- Finger plate on one sliding eyetube of a microscope: the user pushes it to set the eye spacing. It also hides the slide underneath.
- Datum: the eyetube's axis (x outward, y up the slope) and the slide's top face (z = 0).
- Socket: a 26 mm spigot passes through this part; a 29.5 mm shoulder sits on it at z = 3.
- The eyetube, 33 mm across, comes down to z = 3 and stops there.
- Fixing: two M2 countersunk screws, 24 mm inward of the axis, at y = 10.3 and 3.5.
- A fixed strap, 21 mm wide and centred on the middle of the head, crosses the inner end at z = 4. Its legs run down beside this part, with their inner faces at y = -28.5 and 17.5. The middle of the head comes as near as 27.5 mm from the axis.
- The guide plate below spans y = -28.5 to 17.5; cover it.
- Push: 5 to 10 N by fingertips. 4,000 a year.

Fingers need an edge to hold, while the strap and the eyetube need a low, flat plate. So the part has two levels. A plate 3 mm thick and 60.5 x 46 mm covers the slide. At its outer end, from 19 mm outward, a pad rises 2.4 mm more, beyond the eyetube's 16.5 mm radius.

Five round notches along each edge of the pad give grip for a 10 N push. The inner end stops 27 mm from the axis, 0.5 mm short of the middle at the closest setting.

The inner end slides between the strap's legs, which stand 46 mm apart. A plate 46 mm wide would have no play there, and could rub or jam. So both long edges step in by 0.3 mm from 16 mm inward of the axis to the inner end, which is 45.4 mm wide and has 0.3 mm of play on each side. The legs come no nearer to the axis than 27.5 - 10.5 = 17 mm, so they never meet the full width. This bares only a 0.3 mm strip of the guide plate there.

ABS is moulded with 1 degree of draft, parted at the underside. The pad is hollow below, which keeps its top at 3 mm like the plate and avoids sink marks. A 26.6 mm hole clears the spigot, so the socket can be shifted when the eyes are aligned.

The part in FreeCAD (millimetres):

```python
"""Far grip. Here x runs inward from the eyetube's axis, and the slide's top face is at z = 7.1."""

from math import radians, tan
import FreeCAD as App
import Part
from FreeCAD import Vector


def slope(angle):
    return tan(radians(angle))


def block(x, y, z, draft):
    """A block between two corners, narrowing upwards by the draft."""
    (x0, x1), (y0, y1) = sorted(x), sorted(y)
    wires = []
    for height, inset in ((z[0], 0), (z[1], (z[1] - z[0]) * slope(draft))):
        a, b, c, d = x0 + inset, x1 - inset, y0 + inset, y1 - inset
        wires.append(Part.makePolygon([Vector(a, c, height), Vector(b, c, height), Vector(b, d, height), Vector(a, d, height), Vector(a, c, height)]))
    return Part.makeLoft(wires, True, True)


def pin(at, d, start, end, draft=0):
    """A round boss or hole from start to end, narrowing by the draft."""
    length, base, way = abs(end - start), Vector(*at, start), Vector(0, 0, 1 if end > start else -1)
    if draft:
        return Part.makeCone(d / 2, d / 2 - length * slope(draft), length, base, way)
    return Part.makeCylinder(d / 2, length, base, way)


FACE_U = (-28.5, 17.5)
GUIDE_T = 7
EYE_TOP = GUIDE_T + 0.1
GRIP_TOP, GRIP_X, GRIP_PAD = EYE_TOP + 3, (-27, 33.5), (19, 2.4)
SPIGOT = 26
EYE_STOP = (-24, -10.3)
GRIP_SCREW = (-24, -3.5)
LEG_STEP = (-16, 0.3)  # play for the strap's legs: where the long edges step in, and by how much
side = -1

(low, high), (start, rise), (inner, end) = FACE_U, GRIP_PAD, GRIP_X
plate = block((side * inner, side * end), (low, high), (EYE_TOP, GRIP_TOP), 1)
pad = block((side * start, side * (end - 0.1)), (low + 0.1, high - 0.1), (GRIP_TOP, GRIP_TOP + rise), 1)
plate = plate.fuse(pad).removeSplitter()

cuts = [block((side * (start + 2), side * (end - 2.2)), (low + 2.5, high - 2.5), (EYE_TOP, EYE_TOP + rise), 2)]
for k in range(5):
    for u in (low - 0.3, high + 0.3):
        cuts.append(pin((side * (start + 2.2 + 2.5 * k), u), 1.9, GRIP_TOP + rise, EYE_TOP, 1))
cuts.append(pin((0, 0), SPIGOT + 0.6, EYE_TOP, GRIP_TOP))
for u in (low, high):  # these widen upwards, so that the stepped edges keep their draft
    cuts.append(block((side * LEG_STEP[0], side * (inner - 1)), (u - LEG_STEP[1], u + LEG_STEP[1]), (EYE_TOP, GRIP_TOP), -1))
for x, u in (EYE_STOP, GRIP_SCREW):
    cuts.append(pin((side * x, side * u), 2.3, EYE_TOP, GRIP_TOP))
    cuts.append(Part.makeCone(1, 2.25, 1.25, Vector(side * x, side * u, GRIP_TOP - 1.25)))
for tool in cuts:
    plate = plate.cut(tool)

result = plate.removeSplitter()
Part.show(result)
```
